- Holds a filter membrane in the base of a wafer shipping box, so that the box breathes in air freight: 0.5 l/min at 0.01 bar.
- Datum: mouth of the box's port. Bore 21 mm through a wall 12.4 thick; the first 3.6 is widened to 25.2 for an O-ring of 22 x 2. The face round the mouth is 31 across.
- Membrane: 20.4 across, 0.2 thick; its rim must be clamped.
- Cap: a ring 23 across and 2.6 thick closes over the membrane, for good.
- Room: 12 mm outside the mouth.
- Changed between trips as one unit, without tools to fit it.
- Washing at 70 °C, no metal, 100,000 a year.

Fitting without tools suggests a snap. Two legs, 7 mm wide, pass through the bore and hook behind the wall with barbs that overlap it by 0.4 mm. They are free for about 9 mm, so they can bend in by that much.

The O-ring sits on a 22 mm seat inside the 25.2 mm recess. That leaves 1.6 mm for a 2 mm cord, a squeeze of 20%. The seat is formed by the mould's core, because a parting seam there would leak; small slides form the barbs.

Outside, a ring 28.6 mm across and 4.5 mm high holds the cap flush. The membrane lies in a recess 0.15 mm deep, so the cap pinches its rim by 0.05 mm. The air passage below is 16.8 mm across, which leaves 2.2 cm² of membrane at work. Polycarbonate welds to a cap of the same plastic.

CAD program (CadQuery, mm):

```python
"""Breather housing. z = 0 under its ring; two barbed legs hook inside the base wall. The breather is changed as a whole."""

from math import radians, tan
import cadquery as cq

DOOR_HEIGHT = 166.5
FACE = 166
DRAFT = 1
PLAY = 0.25
WALL = 4
MOUTH_Y = 145
FRAME_DEPTH = 28
PORT_AT = (-49, 114)
PORT_LOW = 13.5
PORT_D = 21
PORT_WALL = DOOR_HEIGHT - MOUTH_Y + WALL + (FACE - FRAME_DEPTH - PORT_AT[1]) * tan(radians(DRAFT)) - PORT_LOW  # from the port's mouth to the inside
RING_D, RING_T, BREATHER_D, BARB = 28.6, 4.5, 22, 0.6
GLAND_L = 3.6
CAP_D = 23
CAP_T = 2.6
MEMBRANE_D = 20.4
MEMBRANE_T = 0.2
PINCH = 0.05

seat, r, hook, land = BREATHER_D / 2, PORT_D / 2 - 0.2, -PORT_WALL - PLAY, RING_T - CAP_T
floor = land - MEMBRANE_T + PINCH
housing = (
    cq.Workplane("XZ")
    .polyline([(RING_D / 2, 0), (RING_D / 2 - 0.1, RING_T), (CAP_D / 2 + 0.15, RING_T), (CAP_D / 2 + 0.1, land),
               (MEMBRANE_D / 2 + 0.1, land), (MEMBRANE_D / 2 + 0.1, floor), (r - 1.9, floor), (r - 1.6, hook - 2.5),
               (r - 0.4, hook - 2.5), (r + BARB, hook - 0.5), (r + BARB, hook), (r, hook), (r, PLAY - GLAND_L),
               (seat - 0.3, PLAY - GLAND_L), (seat, 0.6 - GLAND_L), (seat, 0)])
    .close()
    .revolve(360, (0, 0, 0), (0, 1, 0))
    .faces(">Z").edges(cq.selectors.RadiusNthSelector(-1)).fillet(0.6)
)

# the legs are 7 wide at the top and narrow downwards by the draft
top, depth = PLAY - GLAND_L, 15
side = (
    cq.Workplane("YZ")
    .polyline([(7 / 2, top), (7 / 2 + RING_D, top), (7 / 2 + RING_D, top - depth),
               (7 / 2 - depth * tan(radians(DRAFT)), top - depth)])
    .close()
    .extrude(RING_D / 2, both=True)
)

result = housing.cut(side).cut(side.mirror("XZ"))
```
